A robotic finger turns on a pin across its base, which is split along the middle. This half holds one end of the pin and encloses the worm gear. Datum: pin axis at the split; x outward, y from the split, z up; mm.

- Pin bush 8 × 4 at y 17.5 to 21.5; up to 550 N.
- Finger 34 wide, lug radius 6. It leans outward by up to 36°. At 44.5° inward its front flat, 5 to 15 from the pin, must be stopped: 340 N.
- Wheel: radius 16.25, to y 5. Cranks beside it, to y 7.5, swing out through the outer end and land on it at x 18, z −22. Their screws' heads turn within 11.3 of the pin, to y 9.9.
- Worm bearing blocks along x at z −23: 22.54 wide, round below (radius 19 about z −16.5), from x −17.5 to 15. One M2.5 screw at y 7.5, z −30.5.
- Motor plate x −23 to −17.5, below z 0: 3 mm dowel at y/z 17.5/−5; M3 screws at 17/−18.5, 15/−11.5, 14.7/−25.5.
- 80 a year.

Pin, worm and stop must keep their places under several hundred newtons, so the half is milled from solid 6061, from the end, the rear, the split face and the side.

The pocket for the finger is 17.5 mm deep from the split, 0.5 mm more than half the finger. That leaves a 4 mm outer wall, exactly the bush's length. Inside the pocket a sloping ledge meets the finger's flat at 44.5° over about 10 mm of length, so the stop is metal and spreads its load.

The worm's room is 22.6 mm wide across both halves and follows the blocks' round underside, leaving 2.5 mm of metal below. The 3 mm end wall has a slot for the cranks, 8 mm from the split, which ends at z −16.5; below it the wall stays whole for the cranks to land on.

The side wall beside the worm is 10.2 mm thick and holds the dowel and three M3 threads, 8 mm deep.

CAD program (build123d, mm):

```python
"""Finger right half. It lies at negative y here; the brief counts y from the split into the half."""

import functools
import math
from build123d import *

OPEN = 33.5  # the open finger leans out so far
CLOSED = 44.5  # and may lean in so far
HOME = 2.5  # the cranks open so much further, on to the base's end wall
BACK = 5
SHOULDER = 6
WHEEL_SLOT = 20.6
LAND_Z, LAND_SLOPE = (5, 15), 0.1  # the flat on the first phalanx's face that closes on the base's ledges
ROOT_PIN = 6
ROOT_BUSH = (ROOT_PIN, 8, 4)
LEAD_D = 1.5
LEAD_Y = 14
SLIDING = 0.02
BASE_W, BASE_TOP, BASE_REAR, BASE_END, BASE_CHAMFER = 43, 5.5, -23, 18, 0.8
PLATE_T, END_WALL = 5.5, 3
BASE_THREAD = 8
PLATE_FRONT = BASE_REAR + PLATE_T
DOWEL_D, DOWEL_L = 3, 8  # one between the plate and each half
MOUTH_W, MOUTH_REAR, MOUTH_FLOOR = 35, -15, -8  # the opening in which the first phalanx swings
WELL_W, WELL_R, POCKET_R = 22.6, 19, 2.2  # the worm's room
CRANK_SLOT_W, CRANK_SLOT_FLOOR, CRANK_SLOT_EDGE = 16, -16.5, 0.5
LEAD_HOLE = (6, -10.7)
LUG_ROOM, CHAMBER_AT, CHAMBER_R, CHAMBER_W = 6.6, (3, -1.5), 10, 3  # the left half closes round the lug, and has a chamber for the lead's loop
DUCT_Z, RELIEF_W, RELIEF_L = -7.5, 3, 9  # the lead's duct from the chamber, and the slot in which it turns toward the plate's window
LEAD_BUSH = (LEAD_D, 2.5, 5)  # bore, outside and length of the silicone tube that lines this duct and grips the lead
BASES = {  # centre of the round underside, top of the motor plate, then screws and dowel as y, z
    "finger": dict(round=-16.5, plate_top=0, end=(7.5, -30.5), third=None, plate=(17, -18.5), mount=((15, -11.5), (14.7, -25.5)), dowel=(17.5, -5)),
    "thumb": dict(round=-24, plate_top=-5, end=(7.5, -37), third=-39.5, plate=(18, -20), mount=((15.5, -12), (16.3, -32.5)), dowel=(17, -26.5)),
}
BASE_AT = (Align.CENTER, Align.CENTER, Align.MIN)
TOP_AT = (Align.CENTER, Align.CENTER, Align.MAX)
SIDES = (1, -1)


def polar(r, angle, about=(0, 0)):
    """A point in a finger's plane; the angle runs from its length toward its back."""
    return (about[0] + r * math.sin(math.radians(angle)), about[1] + r * math.cos(math.radians(angle)))


def bearing_of(a, b):
    return math.degrees(math.atan2(b[0] - a[0], b[1] - a[1]))


def mirrored(points):
    """Each point with its twin on the other side of the first coordinate."""
    return [(s * a, b) for a, b in points for s in SIDES]


def slab(x, y, z):
    """A box between two values on each axis."""
    return Solid.make_box(abs(x[1] - x[0]), abs(y[1] - y[0]), abs(z[1] - z[0]), Plane((min(x), min(y), min(z))))


def rod(d, start, way, length):
    return Solid.make_cylinder(d / 2, length, Plane(start, z_dir=way))


def countersunk(d, start, way, length):
    """Clearance hole and seat for an ISO 10642 screw."""
    head, bore = 2.24 * d, {2.5: 2.9, 3: 3.4, 4: 4.5}[d]
    return Solid.make_cone(head / 2, bore / 2, (head - bore) / 2, Plane(start, z_dir=way)) + rod(bore, start, way, length)


PITCHES = {2: 0.4, 2.5: 0.45, 3: 0.5, 4: 0.7, 5: 0.8}


def tapped(d, start, way, depth):
    """A blind thread, with the core hole three pitches deeper."""
    return rod(d, start, way, depth) + rod(d - PITCHES[d], start, way, depth + 3 * PITCHES[d])


@functools.cache
def turned(*profile):
    """A piece revolved about z from corners (radius, z)."""
    with BuildPart() as piece:
        with BuildSketch(Plane.XZ):
            Polygon(*profile, align=None)
        revolve(axis=Axis.Z)
    return piece.part


def rounded(outline, radius, *corners):
    """Fillets the corners of a sketch that lie nearest to some points."""
    fillet([outline.vertices().sort_by_distance(corner)[0] for corner in corners], radius)


def u_outline(width, top, centre, radius):
    """In y and z: straight sides down to a round underside."""
    with BuildSketch() as outline:
        with Locations((0, centre)):
            Circle(radius)
            Rectangle(2 * radius, 40, align=BASE_AT[1:])
        with Locations((0, top)):
            Rectangle(width, 80, align=TOP_AT[1:], mode=Mode.INTERSECT)
    return outline.sketch


def well_outline(kind, top, play=0):
    """The worm's room, or a block that sits in it; the thumb's is open below."""
    floor = WELL_R - play if kind == "finger" else BASE_W / 2 if play else BASE_W / 2 + 10
    with BuildSketch() as outline:
        add(u_outline(WELL_W - 2 * play, top, BASES[kind]["round"], floor))
        if kind == "finger" or not play:
            fillet(outline.vertices().group_by(Axis.Y)[0], 4.2)
        fillet(outline.vertices().group_by(Axis.Y)[-1], 2 if play else 4.2)
    return outline.sketch


def base_outline(kind):
    with BuildSketch() as outline:
        add(u_outline(BASE_W, BASE_TOP, BASES[kind]["round"], BASE_W / 2))
        chamfer(outline.vertices().group_by(Axis.Y)[-1], BASE_CHAMFER)
    return outline.sketch


def crank_slot_outline():
    with BuildSketch() as outline:
        with Locations((0, CRANK_SLOT_FLOOR)):
            RectangleRounded(CRANK_SLOT_W, BASE_TOP + 3 - CRANK_SLOT_FLOOR, POCKET_R, align=BASE_AT[1:])
    return outline.sketch


def mouth_outline():
    """In x and z: the pocket in which the first phalanx swings."""
    with BuildSketch() as outline:
        with Locations((MOUTH_REAR, MOUTH_FLOOR)):
            RectangleRounded(BASE_END - END_WALL - MOUTH_REAR, BASE_TOP + 4.5 - MOUTH_FLOOR, POCKET_R + 1, align=(Align.MIN, Align.MIN))
    return outline.sketch


def land_x(z):
    return -SHOULDER - LAND_SLOPE * z


def ledge_outline(side):
    """The mouth's side, where the closed first phalanx lands with its flat; on the left it follows the lug and the open finger's back, and walls the lead in."""
    closed = lambda z: polar(math.hypot(land_x(z), z), bearing_of((0, 0), (land_x(z), z)) - CLOSED)
    knee, brim, front, top = closed(LAND_Z[0]), closed(LAND_Z[1] + 3), BASE_END - END_WALL, BASE_TOP + 10
    floor, lean = -LUG_ROOM if side > 0 else MOUTH_FLOOR, math.radians(OPEN + HOME)
    behind = [((LUG_ROOM + z * math.sin(lean)) / math.cos(lean) if side > 0 else front, z) for z in (floor, top)]
    with BuildSketch() as outline:
        Polygon(knee, (knee[0], floor), *behind, (brim[0], top), brim, align=None)
        if side > 0:
            rounded(outline, LUG_ROOM, behind[0])
            rounded(outline, BACK, (knee[0], floor))
        fillet([v for v in outline.vertices() if v.Y > knee[1] + 1 or side < 0 and v.Y < knee[1] - 1], POCKET_R + 1)
    return outline.sketch


RELIEF_ENDS = ((LEAD_Y, DUCT_Z), LEAD_HOLE)  # y, z


def lead_way():
    """In the left half: the chamber behind the lug, the duct from it, and the slot toward the plate's window."""
    with BuildPart() as way:
        with BuildSketch(Plane.XZ.offset(-LEAD_Y)):
            with Locations(CHAMBER_AT):
                Circle(CHAMBER_R)
                Rectangle(2 * CHAMBER_R, CHAMBER_R, align=BASE_AT[1:])
        extrude(amount=CHAMBER_W / 2, both=True)
        add(rod(LEAD_BUSH[1], (PLATE_FRONT, LEAD_Y, DUCT_Z), (1, 0, 0), -PLATE_FRONT))
        with BuildSketch(Plane.YZ.offset(PLATE_FRONT)):
            SlotArc(Edge.make_line(*RELIEF_ENDS), RELIEF_W)
        extrude(amount=RELIEF_L)
    return way.part


def end_screws(kind):
    base = BASES[kind]
    return mirrored([base["end"]]) + ([(0, base["third"])] if base["third"] else [])


WHEEL_GAP = (17.2, 6)  # radius and half width of the wheel's way through the base


def dowel_hole(y, z, way, play, depth):
    """From the plate's front face: reamed, and drilled a little deeper."""
    return rod(DOWEL_D + play, (PLATE_FRONT, y, z), (way, 0, 0), depth) + rod(DOWEL_D - 0.2, (PLATE_FRONT, y, z), (way, 0, 0), depth + 2)


@functools.cache
def base_half(kind, side):
    base, rear = BASES[kind], Plane.YZ.offset(BASE_REAR)
    with BuildPart() as half:
        extrude(rear * u_outline(BASE_W, BASE_TOP, base["round"], BASE_W / 2), amount=BASE_END - BASE_REAR, dir=(1, 0, 0))
        chamfer([e for e in half.edges().group_by(Axis.X)[-1] if e.center().Z < BASE_TOP - 0.1], BASE_CHAMFER)
        extrude(rear * base_outline(kind), amount=BASE_END - BASE_REAR, dir=(1, 0, 0), mode=Mode.INTERSECT)
        add(slab((BASE_REAR, PLATE_FRONT), (-30, 30), (-60, base["plate_top"])), mode=Mode.SUBTRACT)
        extrude(Plane.YZ.offset(PLATE_FRONT) * well_outline(kind, base["plate_top"]), amount=BASE_END - END_WALL - PLATE_FRONT, dir=(1, 0, 0), mode=Mode.SUBTRACT)
        extrude(Plane.XZ * mouth_outline(), amount=WHEEL_SLOT / 2, both=True, mode=Mode.SUBTRACT)
        extrude(Plane.XZ * ledge_outline(side), amount=MOUTH_W / 2, both=True, mode=Mode.SUBTRACT)
        add(rod(2 * WHEEL_GAP[0], (0, -WHEEL_GAP[1], 0), (0, 1, 0), 2 * WHEEL_GAP[1]), mode=Mode.SUBTRACT)
        extrude(Plane.YZ.offset(BASE_END) * crank_slot_outline(), amount=END_WALL + 1, dir=(-1, 0, 0), mode=Mode.SUBTRACT)
        chamfer([e for e in half.edges().group_by(Axis.X)[-1] if abs(e.center().Y) < CRANK_SLOT_W / 2 + 0.1 and e.center().Z > CRANK_SLOT_FLOOR - 0.1], CRANK_SLOT_EDGE)
        seat = ROOT_BUSH[1] / 2
        add(Rot(-90 * side, 0, 0) * turned((0, 0), (seat, 0), (seat, BASE_W / 2 - 0.3), (seat + 0.3, BASE_W / 2), (0, BASE_W / 2)), mode=Mode.SUBTRACT)
        if side > 0:
            add(lead_way(), mode=Mode.SUBTRACT)
        add([dowel_hole(y, z, 1, SLIDING, DOWEL_L / 2 + 0.5) for y, z in mirrored([base["dowel"]])], mode=Mode.SUBTRACT)
        add([countersunk(2.5, (BASE_END, y, z), (-1, 0, 0), END_WALL) for y, z in end_screws(kind)], mode=Mode.SUBTRACT)
        add([tapped(3, (PLATE_FRONT, y, z), (1, 0, 0), BASE_THREAD) for y, z in mirrored([base["plate"], *base["mount"]])], mode=Mode.SUBTRACT)
        split(bisect_by=Plane.XZ, keep=Keep.BOTTOM if side > 0 else Keep.TOP)
    return half.part


result = base_half('finger', -1)
```
